This part carries a folding light mast on a vehicle roof, outdoors, and passes 220 N·m and 40 kg into the roof bars; 500 are needed a year. Positions are (x, y) in mm from the mast's axis. M8 roof bolts sit at (±185, −30) and (±185, −730). The level mounting face needs 20 mm free beneath it for two stiffeners, 328 × 30 mm, at y 53 and −82, each with M6 screws at x ±75, ±151 and, 7 mm either side of its centreline, ±42. More M6 screws, reached only from above, sit at (±24, −220), (±24, −355), (±34, −785), (±88, −917), (±145, 30), (±145, −330), (±107, 75), (−75, −306) and (−151, −306). M8 screws come up from below at (100, −360) and (94, −322). Six M3 pillars for a circuit board stand at x −153 and −73, y −279, −194 and −109.

A flat plate would leave no room under it for stiffeners and nuts, so I fold a top-hat section: a deck 346 mm wide whose top is 24 mm above the bars, two webs, and a flange along each side. The webs also stiffen it along its 1,120 mm. It is 4 mm 5052-H32 sheet, laser-cut, folded with an inside radius of 4 mm and anodised.

The flanges reach 27 mm out from the webs. The roof holes are 9 mm, 12 mm from the web, so a 14 mm screw head clears the bend. Their edges are only 3.5 mm from the bend, less than the sheet's thickness, and folding would pull them out of round, so these four are not laser-cut but drilled after folding, before anodising. Once the base is on the roof nobody can hold a nut below, so the sixteen M6 points away from the stiffeners get 8.7 mm holes for clinched nuts. The six board pillars clinch into 4.2 mm holes. Screws into the stiffeners pass through 6.6 mm holes.

CAD program (OpenSCAD, mm):

```openscad
// Base.

$fn = 96;

EPS = 0.01;
CLEAR_6 = 6.6;
CLEAR_8 = 9;
SIDES = [1, -1];

function grid(xs, ys) = [for (x = xs, y = ys) [x, y]];
function both(size) = [size, -size];
function shift(points, by) = [for (p = points) p + by];
function has(points, at) = len([for (p = points) if (p == at) p]) > 0;

BASE_W = 400;
BASE_FRONT = -1010;
BASE_BACK = 110;
BASE_T = 4;
DECK_W = 346;
DECK = 24;
ROOF_HOLES = grid(both(185), [-730, -30]);  // M8 roof-bar pattern, 700 x 370
CLINCH_D = 8.7;
STANDOFF_D = 4.2;
RIB_Y = [53, -82];
RIB_WALL = grid(both(42), both(7));
RIB_DECK = grid([151, 75, -75, -151], [0]);
PIVOT_Y = -15;
PIVOT_Z = 132;
TILT_Z = 1034;
STOW_Y = PIVOT_Y + PIVOT_Z - TILT_Z;
WALL_FEET = grid([24], [-355, -220]);
CRANK_X = 94;
ANCHOR_UNDER = [[100, -360], [CRANK_X, -322]];
CRADLE_SCREWS = grid(both(88), [0]);
SADDLE_Y = -785;
SADDLE_SCREWS = grid(both(34), [0]);
COVER_X = 107;
COVER_Y = -150;
COVER_W = 122;
COVER_L = 496;
COVER_T = 3;
CLIP_Y = 180;
CLIP_FOOT = 20;
BOARD_AT = [-113, -194];
BOARD_HOLES = grid(both(40), [-85, 0, 85]);
BOX_SCREWS = grid(both(38), both(112));

// Two clips inside a cover's outer wall, and one at its back.
function clip_feet(side) =
    let (
        wall_x = side * (COVER_X + COVER_W / 2 - COVER_T - CLIP_FOOT),
        back_y = COVER_Y + COVER_L / 2 - COVER_T - CLIP_FOOT
    )
    [for (y = both(CLIP_Y)) [wall_x, COVER_Y + y], [side * COVER_X, back_y]];

CLIP_FEET = [for (side = SIDES) each clip_feet(side)];
BOX_FEET = shift(BOX_SCREWS, BOARD_AT);
WALL_ON_RIBS = [for (at = RIB_Y) each shift(RIB_WALL, [0, at])];
DECK_ON_RIBS = [for (at = RIB_Y) each shift(RIB_DECK, [0, at])];
WALL_NUTS = [for (side = SIDES, p = WALL_FEET) [side * p.x, p.y]];
DECK_NUTS = concat(
    WALL_NUTS,
    CLIP_FEET,
    [for (at = BOX_FEET) if (!has(DECK_ON_RIBS, at)) at],
    shift(CRADLE_SCREWS, [0, STOW_Y]),
    shift(SADDLE_SCREWS, [0, SADDLE_Y])
);
STANDOFFS = shift(BOARD_HOLES, BOARD_AT);

WALL_OUT = DECK_W / 2;
WALL_IN = DECK_W / 2 - BASE_T;
DECK_BEND = [WALL_IN - BASE_T, DECK - 2 * BASE_T];  // bend centres
FLANGE_BEND = [WALL_OUT + BASE_T, 2 * BASE_T];

// Quarter bend as a list of points.
function arc(centre, r, from, to, steps = 24) =
    [for (i = [0:steps])
        let (a = from + (to - from) * i / steps)
        centre + r * [cos(a), sin(a)]];

BASE_HALF = concat(
    arc(DECK_BEND, 2 * BASE_T, 90, 0),
    arc(FLANGE_BEND, BASE_T, 180, 270),
    [[BASE_W / 2, BASE_T], [BASE_W / 2, 0]],
    arc(FLANGE_BEND, 2 * BASE_T, 270, 180),
    arc(DECK_BEND, BASE_T, 0, 90)
);
BASE_LINE = concat(
    BASE_HALF,
    [for (i = [len(BASE_HALF) - 1:-1:0]) [-BASE_HALF[i].x, BASE_HALF[i].y]]
);

// The bent sheet, with inside radii of one thickness
module sheet() {
    translate([0, BASE_BACK, 0])
        rotate([90, 0, 0])
            linear_extrude(height = BASE_BACK - BASE_FRONT)
                polygon(BASE_LINE);
}

// Holes through one thickness, down from the face at height top.
module holes(points, d, top) {
    for (p = points)
        translate([p.x, p.y, top - BASE_T - EPS])
            cylinder(d = d, h = BASE_T + 2 * EPS);
}

difference() {
    sheet();

    // Holes in the flanges, then in the deck
    holes(ROOF_HOLES, CLEAR_8, BASE_T);
    holes(ANCHOR_UNDER, CLEAR_8, DECK);
    holes(concat(WALL_ON_RIBS, DECK_ON_RIBS), CLEAR_6, DECK);
    holes(DECK_NUTS, CLINCH_D, DECK);
    holes(STANDOFFS, STANDOFF_D, DECK);
}
```
